A camera fork turns endlessly on this shaft, at 36 degrees/s and 0.8 N m, with its wires running through the middle. Measure back from the face on which the fork seats.

- Fork: bore 68, O-ring at 74 mean diameter in its face, four M3 threads on an 85 circle, and a recess of 96 round the flange.
- Seal: its bush is 4 long, centred 7 back, and runs on a 20 diameter.
- Two bearings 17 x 26 x 5 start 9.5 and 45 back.
- Behind them come a sleeve with an M2 set screw, 52.5 back, then a slip clutch on 17, closed by an M17 x 1 lock nut. Everything ends by 66 back.
- A slip ring capsule, 12.5 x 26, is glued in at the rear end.

The side load is 110 N, 107 ahead of the seat. The front is under water. We build 150 a year.

The shaft is a tube with a flange, so it is turned from bar in 6061-T6.

The bending moment peaks at the front bearing, 12 behind the seat: 110 × 119 = 13.1 N m. The section there is 17 outside and 10 inside, which gives 13,100 / 425 = 31 MPa. Aluminium is enough, and a steel flange of this size would be heavy.

The bore is 12.5 for the first 26 mm from the rear, which houses the slip ring and stops it on a step. From there 10 mm is enough for the wires.

The seal's track is 20, larger than the 17 seats, so bearings slide on from the rear and the front one stops against its shoulder. The shaft is hard anodised because the seal rubs on the track.

The flange is 95.4 across and 4 thick at the rim. A 67.95 spigot centres the fork. The four screws are countersunk from behind. A shallow drilled spot takes the tip of the sleeve's set screw.

CAD program (CadQuery, mm):

```python
"""Pan shaft. z runs forward along its axis and the fork seats on z = 78, so a place n back from the seat lies at z = 78 - n."""

import cadquery as cq

CLEARANCE = {2: 2.4, 2.5: 2.9, 3: 3.4, 4: 4.5, 5: 5.5, 6: 6.6}
SUNK_HEAD = {3: 6.72, 4: 8.96, 5: 11.2}  # ISO 10642
SLIP = 0.05  # play of a spigot in its bore
PAN_SHAFT_D = 17
PAN_SHAFT_END = 12.5
PAN_BEARING = 63.5
SLIP_RING_D = 12.5
SLIP_RING_L = 26
SLEEVE_SCREW_Z = 25.5
SLEEVE_SPOT = (2.2, 0.1)
PAN_FLANGE_D, PAN_FLANGE_Z, PAN_WEB, FORK_SEAT, FORK_ROOM_D, FORK_BOLT_R = 96, 74, 7, 78, 68, 42.5
PAN_TRACK_D = 20

r, track, flange, spigot, shoulder, web = PAN_SHAFT_D / 2, PAN_TRACK_D / 2, PAN_FLANGE_D / 2 - 0.3, FORK_ROOM_D / 2 - SLIP / 2, PAN_BEARING + 5, PAN_FLANGE_Z + PAN_WEB

# its end has a thread M17 x 1 for the clutch nut
shaft = (
    cq.Workplane("XZ")
    .moveTo(SLIP_RING_D / 2, PAN_SHAFT_END)
    .lineTo(r - 0.6, PAN_SHAFT_END)
    .lineTo(r, PAN_SHAFT_END + 0.6)
    .lineTo(r, shoulder)
    .lineTo(track - 0.4, shoulder)
    .lineTo(track, shoulder + 1)
    .lineTo(track, PAN_FLANGE_Z - 0.9)
    .tangentArcPoint((track + 0.9, PAN_FLANGE_Z), relative=False)
    .lineTo(flange, PAN_FLANGE_Z)
    .lineTo(flange, FORK_SEAT)
    .lineTo(spigot, FORK_SEAT)
    .lineTo(spigot, web - 0.5)
    .lineTo(spigot - 0.5, web)
    .lineTo(6, web)
    .lineTo(5, web - 1)
    .lineTo(5, PAN_SHAFT_END + SLIP_RING_L)
    .lineTo(SLIP_RING_D / 2, PAN_SHAFT_END + SLIP_RING_L)
    .close()
    .revolve(360, (0, 0, 0), (0, 1, 0))
)

shaft = (
    shaft.copyWorkplane(cq.Workplane("YX", origin=(0, 0, PAN_FLANGE_Z)))
    .polarArray(FORK_BOLT_R, 45, 360, 4)
    .cskHole(CLEARANCE[3], SUNK_HEAD[3], 90)
)

# a drill's point, for the tip of the clutch sleeve's set screw
spot_d, spot_depth = SLEEVE_SPOT
spot = (
    cq.Workplane("XY", origin=(0, 0, SLEEVE_SCREW_Z))
    .moveTo(r, 0)
    .lineTo(r, spot_d / 2)
    .lineTo(r - spot_depth, spot_d / 2)
    .lineTo(r - spot_depth - 0.3 * spot_d, 0)
    .close()
    .revolve(360, (0, 0, 0), (1, 0, 0))
)

result = shaft.cut(spot)
```
